The battery hatch in a drone's belly needs a frame inside the skin. It stiffens the edge and carries seal, hinge and latch. Datum: the opening's middle and the skin's inner face, y aft, z into the aircraft.

- The opening is 82 x 154 mm with 12 mm corners, in a gently curved 0.55 mm skin. At its front edge the skin has a notch for the hinge, 36 mm wide with 3.2 mm corners, which reaches to y -87.
- The lid's inner face lies at z 0.45. A foam seal, 3 mm wide and 2.5 high, is to be squeezed to 1.7.
- An equipment tray of 72 x 144 mm must pass.
- The lid's hinge knuckle, 19 mm wide, turns on a 2 mm pin, 32 mm long, at y -81 and 4.6 mm below the skin's inner face.
- A quarter-turn cam on the lid, at y 64, reaches to y 76.5 when locked. It bears at z 12.5 and has a groove 1.4 mm wide and 0.35 deep, for a click.

At 30 m/s the air can pull on the lid with 7 N. Rain must stay out. 100 a year.

Seal ledge, hinge lugs and latch pad must keep their places to each other on a curved belly. One piece of PA12, printed from powder, holds them all without a tool.

A flange 4 mm wide and 0.9 thick is bonded to the skin. At the front it also shuts the hinge's notch, and laps 3 mm onto the skin round it. From it rises a wall 1.3 mm thick and 13 mm high, which keeps the opening's edge straight. A ledge 4 mm wide sits at z 2.15, so the seal is squeezed to 2.15 - 0.45 = 1.7 mm. It leaves 74 x 146 mm clear, 1 mm round the tray.

Two lugs, each 6 mm wide, stand either side of the knuckle with 0.3 mm of play. Their 2.16 mm holes take the pin. A gusset behind each lug leads its pull into the frame.

The pad at the rear is 18 mm wide. It has ramps at both ends, because the cam must climb onto it while the seal pushes back. A ridge 0.3 mm high fits the cam's groove.

The part in CadQuery (millimetres):

```python
"""Hatch frame, drawn in the aircraft's axes: the brief's datum lies at (0, 149, -56.4).
The lower mould line is the skin's inner face."""

import math
import cadquery as cq

SEAM = 185
TIP = 765
LEADING = [(0, -20), (14, -15), (35, 0), (61, 25), (85, 53), (108, 79), (132, 102), (156, 122), (SEAM, 144), (TIP, 543)]
TRAILING = [(0, 566), (30, 562), (63, 552), (96, 539), (128, 527), (160, 519), (190, 516), (226, 518), (260, 525), (300, 536), (TIP, 677)]
HALF_DEPTH = [(0, 51), (22, 48.5), (48, 42.5), (80, 34.5), (115, 27), (150, 22), (SEAM, 19.5), (TIP, 6.5)]
CAMBER = [(0, -4), (70, -1.5), (130, 3), (SEAM, 4.5), (TIP, 1.5)]
NOSE_DROP = [(0, 0), (110, 0), (SEAM, -1), (TIP, -18.5)]  # anhedral and 3 degrees of washout
TAIL_DROP = [(0, 0), (110, 0), (SEAM, -0.7), (TIP, -11.5)]
REFLEX = [(0, 4.1), (60, 3.7), (110, 3.4), (SEAM, 3.6), (TIP, 2.3)]  # how far the mean line sags at two thirds of the chord
CAMBER_END = 0.82  # the share of the chord where the camber dies out
SKIN = 0.55
GLUE = 0.15
HATCH = (0, 149, 82, 154, 12)
LID_T = 1
LEDGE = 4
FLANGE = 4
PRINT_WALL = 0.9
LID_SEAL = 2.5
LID_SQUEEZE = 0.8
COAMING = 13
KNUCKLE_R = 2.6
KNUCKLE_W = 19
LUG_W = 6
HINGE_PIN = 2
KNOB_Y = 213
CAM_Z = 12.5
DETENT = 0.3


def faired(rows):
    """A smooth curve through the rows: level on the centre line, straight between the last two."""
    xs, ys = zip(*rows[:-1])
    run = (rows[-1][1] - ys[-1]) / (rows[-1][0] - xs[-1])
    slopes = [0.0] * (len(xs) - 1) + [run]
    for _ in range(50):
        for i in range(1, len(xs) - 1):
            a, b = xs[i] - xs[i - 1], xs[i + 1] - xs[i]
            slopes[i] = (3 * (b * (ys[i] - ys[i - 1]) / a + a * (ys[i + 1] - ys[i]) / b) - b * slopes[i - 1] - a * slopes[i + 1]) / (2 * (a + b))

    def value(x):
        x = abs(x)
        if x >= xs[-1]:
            return ys[-1] + run * (x - xs[-1])
        i = sum(start <= x for start in xs) - 1
        h = xs[i + 1] - xs[i]
        t = (x - xs[i]) / h
        return (1 - t) ** 2 * ((1 + 2 * t) * ys[i] + t * h * slopes[i]) + t * t * ((3 - 2 * t) * ys[i + 1] + (t - 1) * h * slopes[i + 1])
    return value


leading, trailing, half_depth, camber, reflex, nose_drop, tail_drop = map(faired, (LEADING, TRAILING, HALF_DEPTH, CAMBER, REFLEX, NOSE_DROP, TAIL_DROP))


def fullness(s):
    return 2.6 * math.sqrt(s) * (1 - s)


def mould(x, s, side):
    """The height of the mould line at the share s of the chord: side 1 above, -1 below, 0 the mean line."""
    mean = nose_drop(x) + (tail_drop(x) - nose_drop(x)) * s + s * (1 - s) * (camber(x) * 9.2 * (CAMBER_END - s) - reflex(x) * 6.75 * s)
    return mean + side * (GLUE / 2 + half_depth(x) * fullness(s))


def height(x, y, side):
    return mould(x, min(max((y - leading(x)) / (trailing(x) - leading(x)), 0), 1), side)


def opening(size, grow=0.0, low=-90, high=90):
    """An upright prism with the opening's rounded outline."""
    x, y, width, length, radius = size
    return (
        cq.Workplane("XY", origin=(x, y, low))
        .rect(width + 2 * grow, length + 2 * grow)
        .extrude(high - low)
        .edges("|Z")
        .fillet(max(radius + grow, 0.5))
    )


def belly(prism, low, high):
    """What lies between two heights above the lower mould line, a little beyond the prism's extent."""
    box = prism.val().BoundingBox()
    xs = [box.xmin - 1 + (box.xlen + 2) * i / 12 for i in range(13)]
    ys = [box.ymin - 1 + (box.ylen + 2) * k / 12 for k in range(13)]
    patch = cq.Face.makeSplineApprox([[cq.Vector(x, y, height(x, y, -1) + low) for y in ys] for x in xs], tol=0.005)
    return cq.Workplane(obj=cq.Solid.extrudeLinear(patch, cq.Vector(0, 0, high - low)))


def layer(prism, low, high):
    """The prism's outline, laid on the belly between two heights."""
    return prism.intersect(belly(prism, low, high))


def on_belly(x, y):
    """A plane that touches the lower mould line; its z points into the aircraft."""
    slope = cq.Vector(height(x - 1, y, -1) - height(x + 1, y, -1), height(x, y - 1, -1) - height(x, y + 1, -1), 2).normalized()
    return cq.Plane(origin=(x, y, height(x, y, -1)), xDir=cq.Vector(0, 1, 0).cross(slope), normal=slope)


def lid_axis(size):
    """The hinge of a belly lid that lies aft of it."""
    y = size[1] - (size[3] / 2 + KNUCKLE_R + 1.4)
    return cq.Vector(0, y, height(0, y, -1) - KNUCKLE_R - 2)


def lid_notch(size, grow=0.0):
    return opening((0, lid_axis(size).y + 3, KNUCKLE_W + 2 * LUG_W + 5, 18, 3.2), grow)


LID_TOP = LID_T - SKIN
SEAL_SEAT = LID_TOP + LID_SEAL - LID_SQUEEZE


def bay_frame(size, seat, extras, notch):
    """A flange that is bonded inside the skin, a coaming, and a ledge for the lid at the height seat."""
    rim = opening(size, FLANGE).union(notch)
    frame = (
        layer(rim, GLUE, GLUE + PRINT_WALL)
        .union(layer(opening(size, 1.3), GLUE + 0.5, COAMING))
        .cut(opening(size))
        .union(layer(opening(size, 0.6), seat, seat + PRINT_WALL))
        .cut(opening(size, -LEDGE))
    )
    for extra in extras:
        frame = frame.union(extra)
    return frame


def hinge_lugs(size):
    axis = lid_axis(size)
    lugs = cq.Workplane("XY")
    for side in (1, -1):
        lugs = lugs.union(
            cq.Workplane("YZ", origin=(side * (KNUCKLE_W + LUG_W + 0.6) / 2, axis.y, axis.z))
            .moveTo(0, 5)
            .slot2D(10 + 2 * KNUCKLE_R, 2 * KNUCKLE_R, 90)
            .moveTo(0, 0)
            .circle(HINGE_PIN / 2 + 0.08)
            .extrude(LUG_W / 2, both=True)
        )
    return lugs.cut(belly(lid_notch(size), GLUE + 0.45, 30))


KNOB_PLACE = on_belly(0, KNOB_Y)


def detent():
    """A ridge on the frame's pad; the lid's seal is its spring."""
    return [(2 * DETENT, CAM_Z), (0, CAM_Z + DETENT), (-2 * DETENT, CAM_Z)]


# the latch cam rides up the pad's ramps
pad = (
    cq.Workplane(
        cq.Plane(
            origin=KNOB_PLACE.toWorldCoords((0, HATCH[1] + HATCH[3] / 2 - LEDGE / 2 + 0.3 - KNOB_Y, 0)),
            xDir=KNOB_PLACE.xDir,
            normal=KNOB_PLACE.yDir * -1,
        )
    )
    .polyline([(-9, SEAL_SEAT + 0.6), (9, SEAL_SEAT + 0.6), (9, CAM_Z - 2.4), (2.2, CAM_Z), *detent(), (-2.2, CAM_Z), (-9, CAM_Z - 2.4)])
    .close()
    .extrude(LEDGE / 2, both=True)
)
gussets = [layer(opening((side * (KNUCKLE_W + LUG_W) / 2, lid_axis(HATCH).y - 1.5, 3, 10, 0.5)), GLUE + 0.3, 8.5) for side in (1, -1)]

result = bay_frame(HATCH, SEAL_SEAT, extras=[hinge_lugs(HATCH), pad, *gussets], notch=lid_notch(HATCH, 3))
```
